- The middle of a 60 mm mecanum wheel: it joins two side plates to the drive hub.
- Datum: wheel's middle, z outward.
- Side plates: 1.5 mm thick, inner faces at z ±14, bores 14.3. Three M3 bolts on a 23 mm circle pass through both. Each bore has a notch 1.8 wide, out to radius 8.3, in line with one bolt; it must fix the plate's angle.
- Hub: enters from -z, tip at z = 8.5. It is 9 mm across at the tip and widens by 0.6 degrees a side. Two flats 7 mm apart run 13 mm back from the tip. An M4 thread in the tip takes a cap screw with a 9 mm washer, tightened to 0.4 N m.
- The cap screw's head must not stand past the outer side plate.
- Rollers sweep in to radius 17.
- Load: 17 N radially; 1.5 N m if the motor stalls.
- Indoors, 2,000 a year.

This is a spacer, a drive socket and two centring bosses in one, which suits a moulding. I use PA6 for its toughness at the flats.

The body is 32 mm across, 1 mm inside the rollers, and 28 mm long between the plates. The mould parts at a 2 mm web in the middle. Pockets from both sides leave a rim of about 2 mm, three bolt tubes and 2 mm ribs, so no section is thick enough to sink badly.

Bosses of 14 mm centre the plates. A key 1.6 mm wide on each fits the notch and stays 0.2 mm below the plate's outer face.

The socket follows the hub's taper, which also serves as draft, with 0.15 mm of play. Its flats are 12 mm long. They have draft and the hub's have none, so the play between them grows from 0.15 mm at the tip to 0.4 mm, and they bear first near the tip. Over the full length, 1.5 N m would put about 12 MPa on them on average and twice that at their edges; over half of it, 23 and 47 MPa. Damp PA6 yields at about 45 MPa, so a stall can bruise the edges there. The flats still hold: at 45 MPa, 6 mm of their length carries 2 x 45 x 6 x 2.83 x 1.41 = 2,150 N mm, or about 2.2 N m. A 2 mm floor takes the screw's clamp, about 500 N at 0.4 N m or 16 MPa on the hub's tip (the usual torque for M4 would crush it), and a 9.4 mm well sinks washer and head.

The part in CadQuery (millimetres):

```python
"""Wheel core."""

from math import radians, tan
import cadquery as cq

DRAFT = 0.6  # degrees a side
SLOPE = tan(radians(DRAFT))
M3_CLEAR = 3.4
M4_CLEAR = 4.3
WHEEL_W = 31
STAR_T = 1.5
TIE_PCD = 23
TIE_BOLTS = 3
CORE_D, CORE_L, CORE_BOSS = 32, WHEEL_W - 2 * STAR_T, 14
CORE_WALL, CORE_WEB, CORE_TUBE, CORE_RIB, CORE_FILLET = 2, 2, 6, 2, 0.5
KEY_W = 1.6
KEY_R = 8.1
KEY_H = 1.3
KEY_LEAD_IN = 0.3
WELL_D, WELL_Z = 9.4, 10.5
HUB_D = 12
SPIGOT_D, SPIGOT_FLATS, SPIGOT_FLAT_L, SPIGOT_END, SPIGOT_PLAY = 9, 7, 13, 8.5, 0.15  # tapered to the core's draft
EDGE_BREAK = 0.4


def spigot_r(z):
    """Radius of the hub's taper, z below its tip."""
    return SPIGOT_D / 2 + z * SLOPE


def cone(r1, r2, height, z=0):
    """Upright cone with its base at z."""
    return cq.Workplane(obj=cq.Solid.makeCone(r1, r2, height, cq.Vector(0, 0, z)))


r, half, depth = CORE_D / 2, CORE_L / 2, SPIGOT_END + WHEEL_W / 2
boss = cq.Workplane("XY").circle(CORE_BOSS / 2).extrude(WHEEL_W / 2).faces(">Z").edges().chamfer(EDGE_BREAK)

# three pockets between rim, boss, bolt tubes and ribs
web = CORE_WEB / 2
tube = cq.Solid.makeCone(CORE_TUBE / 2 + half * SLOPE, CORE_TUBE / 2, half)
tubes = (
    cq.Workplane("XY", origin=(0, 0, web))
    .polarArray(TIE_PCD / 2, 0, 360, TIE_BOLTS)
    .eachpoint(lambda loc: tube.moved(loc), True)
)
ribs = (
    cq.Workplane("XY", origin=(0, 0, web))
    .polarArray(TIE_PCD / 2, 0, 360, TIE_BOLTS)
    .rect(TIE_PCD / 2, CORE_RIB)
    .extrude(half, taper=DRAFT)
)
pockets = (
    cone(r - CORE_WALL - half * SLOPE, r - CORE_WALL, half, web)
    .cut(cone(CORE_BOSS / 2 + (half + 2) * SLOPE, CORE_BOSS / 2 + 2 * SLOPE, half, web))
    .cut(tubes)
    .cut(ribs)
    .edges("not >Z")
    .fillet(CORE_FILLET)
)

bolt = cq.Solid.makeCone(M3_CLEAR / 2, M3_CLEAR / 2 + half * SLOPE, half)
bolts = (
    cq.Workplane("XY")
    .polarArray(TIE_PCD / 2, 0, 360, TIE_BOLTS)
    .eachpoint(lambda loc: bolt.moved(loc), True)
)

key = (
    cq.Workplane("XY", origin=(0, 0, half))
    .box(KEY_R, KEY_W, KEY_H, centered=(False, True, False))
    .edges("|X and >Z")
    .chamfer(KEY_LEAD_IN)
)

# the hub's socket, with two driving flats
flats = (
    cq.Workplane("XY", origin=(0, 0, SPIGOT_END))
    .rarray(1, 2 * SPIGOT_FLATS + SPIGOT_PLAY, 1, 2)
    .rect(HUB_D, SPIGOT_FLATS)
    .extrude(1 - SPIGOT_FLAT_L, taper=DRAFT)
)
socket = (
    cone(spigot_r(depth) + SPIGOT_PLAY / 2, spigot_r(0) + SPIGOT_PLAY / 2, depth, SPIGOT_END - depth)
    .cut(flats)
    .union(cone(spigot_r(depth) + 0.5, spigot_r(depth) - 0.5, 1, -WHEEL_W / 2))
)

core = (
    cone(r, r - half * SLOPE, half)
    .union(boss)
    .cut(pockets)
    .cut(bolts)
    .union(key)
    .mirror("XY", union=True)
    .cut(cone(WELL_D / 2, WELL_D / 2 + half * SLOPE, half, WELL_Z))
    .cut(socket)
    .cut(cq.Workplane("XY").circle(M4_CLEAR / 2).extrude(WHEEL_W, both=True))
)

result = core
```
